The screw that holds a robotic mower's drive wheel needs a cover that keeps grass out and looks finished. A dealer must get it off with a screwdriver and put it back by hand.

The wheel's disc gives the seat. Measured outward along the axle from the tyre's middle, its outer ring is at z=21.5 and its face round the cap at z=21.1. A round recess of 49.4 mm has its floor at z=19.9. From there a bore runs inward, 44 mm across at its inner end, z=11, and 0.5° narrower toward the outside. Behind z=11 the space is open. The wheel screw's head ends at z=6.4 and its washer is 15 mm across.

Expect sun, rain and brushing against hedges; keep within z=27. Two go on each mower, 24,000 a year.

A snap fit needs no extra piece and goes on by hand. ASA suits it: it stands sunlight, and is tough enough for fingers that bend each time the cap is removed. It is injection moulded, with two slides for the barbs.

The cap is a shallow dome 2 mm thick and 48.8 mm across, which leaves 0.3 mm all round in the recess. It stands 3.4 mm proud of the disc's face round it.

Four fingers, 8 mm wide and about 1.3 mm thick, reach through the bore. Their barbs stand at a radius of 22.5 and catch behind the edge at z=11. Passing the bore bends them about 0.6 mm over 9.7 mm, a strain of 1.5 × 1.3 × 0.6 / 9.7² = 1.2 %. The barbs' holding faces lean at 45°, so a firm pull releases them.

A 9 mm notch in the edge lets a screwdriver in. A flat opposite takes the gate, so its vestige can't rub on the disc.

CAD program (CadQuery, mm):

```python
"""Hub cap."""

import math
import cadquery as cq

DRAFT = 1
DISC_Z, CAP_R = 21.5, 25
CAP_BORE_R, CAP_CATCH_Z, CAP_BARB, CAP_FINGER_T, CAP_FINGER_X = 22, 11, 0.6, 1.3, (1.5, 9.5)  # the cap's four snap fingers
CAP_GATE_X = 23.9  # a flat on the cap's edge keeps the gate's vestige off the disc


def polar(radius, angle, centre=(0, 0)):
    return centre[0] + radius * math.cos(math.radians(angle)), centre[1] + radius * math.sin(math.radians(angle))


def bend(corner, outer, radius):
    """The ends of the arc that rounds a corner between a level line from the axis and a line to outer."""
    angle = math.atan2(outer[1] - corner[1], outer[0] - corner[0])
    reach = radius * math.tan(abs(angle) / 2)
    return (corner[0] - reach, corner[1]), polar(reach, math.degrees(angle), corner)


def cap_notch():
    """A screwdriver passes through it, under the cap."""
    x0, x1 = -CAP_R - 1, 2.6 - CAP_BORE_R
    return (
        cq.Workplane("XY", origin=((x0 + x1) / 2, 0, DISC_Z - 1.7))
        .sketch().rect(x1 - x0, 9).vertices().fillet(0.8).finalize()
        .extrude(6.7, taper=-DRAFT)
    )


def make_cap():
    """Four fingers with barbs at 45 degrees: about 25 N to press on, and 30 N to lever off at the notch."""
    r, seat, out = CAP_R - 0.6, DISC_Z - 1.6, CAP_BORE_R - 0.2
    crest, z = CAP_BORE_R + CAP_BARB - 0.1, CAP_CATCH_Z + 0.18
    barb = [(out, z), (crest, z + out - crest), (crest, z - 1.2), (out - 0.4, z - 4.2), (out - CAP_FINGER_T + 0.15, z - 4.2)]
    skirt = (
        cq.Workplane("XZ")
        .polyline([(out, seat + 1), *barb, (out - CAP_FINGER_T - 0.1, seat + 1)]).close()
        .revolve(360, (0, 0, 0), (0, 1, 0))
    )
    x0, x1 = CAP_FINGER_X
    side = (
        cq.Workplane("XY", origin=((x0 + x1) / 2, 0, seat + 1))
        .rect(x1 - x0, 2 * r)
        .extrude(-(seat + 1), taper=DRAFT)
    )
    fingers = skirt.intersect(side)

    top_in, top_out = bend((r / 2, seat + 4.6), (r, seat + 1.8), 60)
    under_in, under_out = bend((r / 2, seat + 2.6), (out - 2.3, seat + 0.8), 58)
    cap = (
        cq.Workplane("XZ")
        .moveTo(0, seat + 4.6)
        .lineTo(*top_in)
        .tangentArcPoint(top_out, relative=False)
        .lineTo(r, seat + 1.8)
        .lineTo(r, seat)
        .lineTo(out - 2, seat)
        .lineTo(out - 2.3, seat + 0.8)
        .lineTo(*under_out)
        .tangentArcPoint(under_in, relative=False)
        .lineTo(0, seat + 2.6)
        .close()
        .revolve(360, (0, 0, 0), (0, 1, 0))
    )
    gate = (
        cq.Workplane("XY", origin=((CAP_GATE_X + CAP_R + 1) / 2, 0, seat))
        .rect(CAP_R + 1 - CAP_GATE_X, 18)
        .extrude(DISC_Z + 5 - seat, taper=-DRAFT)
    )
    return cap.union(fingers).union(fingers.mirror("YZ")).cut(cap_notch()).cut(gate)


result = make_cap()
```
